- Locates a small air cylinder on a machine plate, so that it can be taken off and put back in the same place.
- Both cylinder and plate have recesses of 9 H7, 2.1 mm deep, facing each other round an M5 screw. Two of these places are used at a time.
- The M5 screw passes through the middle and does the clamping; the two faces must close fully.
- Pushed in and pulled out by hand, perhaps years apart, in a dusty hall at -5 to 60 °C.
- Two go with each cylinder: 6,000 a year.

Two recesses of 2.1 give 4.2 of depth, so the sleeve is 4 long. The 0.2 left over makes sure that the faces meet before the sleeve bottoms.

The outside is 8.99, within 9 h7, which slides into 9 H7 by hand with next to no play. The bore is 6.4: an M5 screw passes without touching, so the sleeve alone sets the position. That leaves a wall of 1.3, stiff enough to keep its shape in handling.

I turn it from 303 stainless bar, which cuts freely, and passivate it. A rusty sleeve would seize in its recess, and plating would eat into the fit.

Both outer edges carry 0.3 chamfers. The sleeve finds its recess easily and has no right or wrong way round.

The model, in OpenSCAD:

```openscad
// Centring sleeve.

$fn = 96;

LEAD = 0.3;  // lead-ins, on the radius
SLEEVE_D = 9;  // 9 h7, pushed in by hand
SLEEVE_FIT = 0.01;
SLEEVE_BORE = 6.4;
SLEEVE_L = 4;
d = SLEEVE_D - SLEEVE_FIT;

module sleeve(d, bore, length, edge) {
    rotate_extrude()
        polygon([
            [bore / 2, 0],
            [d / 2 - edge, 0],
            [d / 2, edge],
            [d / 2, length - edge],
            [d / 2 - edge, length],
            [bore / 2, length]
        ]);
}

sleeve(d, SLEEVE_BORE, SLEEVE_L, LEAD);
```
